Closes the hole through which a tap lever's grub screw is tightened. Datum: the centre of the hole on the lever's outer face.

1. The hole is 6 mm in diameter and runs 5.25 mm through the wall. Behind it is open room, up to a lug 9.4 mm from the outer face.
2. The cap is pressed in by thumb and must sit tight against the face without rattling.
3. A caretaker takes it out with a small blade perhaps once in several years, without marking the lever, and puts it back.
4. It faces the user on a chromed lever and should look like part of it.
5. Wet hands and household cleaners; no load but a fingertip.
6. Yearly need: 20,000.

It must look like chrome yet snap into place, which points to plating-grade ABS, injection moulded. The legs are stopped off in plating, because a metal skin would crack when they bend.

The head is 9 mm across and slightly domed, 1.5 mm high, so it covers the 6 mm hole with 1.5 mm to spare all round. Two legs, 7 mm long and 2 mm wide, pass through the wall and end about 2 mm short of the lug.

Each has a barb that stands 0.3 mm beyond the hole's edge. Its 50° ramp bears on the inner edge and draws the head against the face, and the same ramp lets go when the cap is pried. Bending a 1.1 mm leg by 0.3 mm over 5.46 mm strains it 1.7 percent.

A notch under the head's edge, 2.5 mm wide and 0.4 mm high, takes the blade.

The model, in CadQuery:

```python
"""Screw cap."""

import math
import cadquery as cq

HUB_FRONT = -21.5
HUB_BOTTOM = 2
LEVER_DRAFT = 0.7
HOLLOW_DRAFT = 1.2
SOCKET_Z = 10.5
PAD_X = -16.5
CAP_HOLE = 6
SCREW_Z, CAP_D, CAP_RIM, CAP_H = 15, 9, 0.9, 1.5
LEG_L, LEG_W, LEG_T, LEG_BARB, LEG_RAMP = 7, 2, 1.1, 0.3, 50  # the cap's two snap legs, ramped to let go
PRY_W, PRY_L, PRY_H = 2.5, 1, 0.4  # notch under the cap's lower edge
PLAY = 0.1  # of the cap in its hole
CAP_X = HUB_FRONT - (SCREW_Z - HUB_BOTTOM) * math.tan(math.radians(LEVER_DRAFT))
HUB_WALL = PAD_X - CAP_X + (SCREW_Z - SOCKET_Z) * math.tan(math.radians(HOLLOW_DRAFT))  # at the cap

shank, crest, slope = (CAP_HOLE - PLAY) / 2, CAP_HOLE / 2 + LEG_BARB, math.tan(math.radians(LEG_RAMP))
ramp = PLAY / slope - HUB_WALL
peak = ramp - (crest - shank) / slope

# legs whose ramps bear on the hole's inner edge and draw the head home
legs = (
    cq.Workplane("XZ")
    .polyline([(0, 0), (shank, 0), (shank, ramp), (crest, peak), (crest, peak - 0.2), (shank - 0.15, -LEG_L), (0, -LEG_L)])
    .close()
    .revolve(360, (0, 0, 0), (0, 1, 0))
)
leg_base = cq.Workplane("XY", origin=(0, 0, -LEG_L))
legs = legs.intersect(leg_base.box(CAP_D, LEG_W, LEG_L, centered=(True, True, False)))
legs = legs.cut(leg_base.box(2 * (shank - LEG_T), CAP_D, LEG_L, centered=(True, True, False)))

# domed head, level at its centre
rim = CAP_D / 2 - 0.03
rise = CAP_H - CAP_RIM
dome = (rim**2 + rise**2) / (2 * rise)  # radius
half = math.atan(rise / rim)  # half the arc's angle
head = (
    cq.Workplane("XZ")
    .moveTo(0, CAP_H)
    .threePointArc((dome * math.sin(half), CAP_H - dome * (1 - math.cos(half))), (rim, CAP_RIM))
    .lineTo(CAP_D / 2, 0)
    .lineTo(0, 0)
    .close()
    .revolve(360, (0, 0, 0), (0, 1, 0))
    .edges(cq.selectors.NearestToPointSelector((0, 0, CAP_RIM)))
    .fillet(0.4)
)

cap = head.union(legs)
cap = cap.edges("|Y").edges(">Z").fillet(0.4)  # inner roots of the legs
cap = cap.cut(
    cq.Workplane("XY", origin=(0, CAP_D / 2, 0)).box(PRY_W, 2 * PRY_L, PRY_H, centered=(True, True, False))
)

result = cap
```
